In a robot's shoulder, two 6902 ball bearings (15 × 28 × 7 mm) share one 28 mm bore. This part keeps them apart so that they resist the arm's tilting.

Requirements, from the bore's lip:
- The bore is 22 mm deep from the lip to a retainer plate. The bearings fill the first and last 7 mm.
- The part may touch the outer rings only. The inner rings are 19.2 mm across outside and turn with the shaft.
- It slides in by hand after the first bearing.
- It passes on 30 N along the shaft when the arm is pushed inward.
- Its end faces must be parallel, or the bearings sit askew.
- Quantity: two a year.

The job is a plain ring with true ends, so it is turned and bored from aluminium tube, parted off, and faced to length.

Length follows from the stack: 22 - 2 × 7 = 8 mm. That puts the bearing centres 15 mm apart.

The outside is 27.7 mm, 0.15 mm clear all round in the bore, so it drops in without jamming; the bearings do the centring. The bore is 25 mm. That leaves a 1.35 mm wall that bears on the outer rings and stands 2.9 mm clear of the turning inner rings.

Strength hardly matters: 30 N over 112 mm² is 0.3 MPa. The outer edges get 0.3 mm chamfers, which keep burrs off the bearing faces and help the ring start into the bore.

CAD program (build123d, mm):

```python
"""Bearing spacer."""

from build123d import *

EDGE = 0.3
BEARING_GAP = 8
BEARING_SPACER_D = 27.7
LIP_D = 25


def rims(part, d, z):
    """The round edges of diameter d at height z."""
    return [e for e in part.edges().filter_by(GeomType.CIRCLE) if abs(2 * e.radius - d) < 0.01 and abs(e.arc_center.Z - z) < 0.01]


with BuildPart() as part:
    with BuildSketch():
        Circle(BEARING_SPACER_D / 2)
        Circle(LIP_D / 2, mode=Mode.SUBTRACT)
    extrude(amount=BEARING_GAP)
    chamfer(rims(part, BEARING_SPACER_D, 0) + rims(part, BEARING_SPACER_D, BEARING_GAP), EDGE)

result = part.part
```
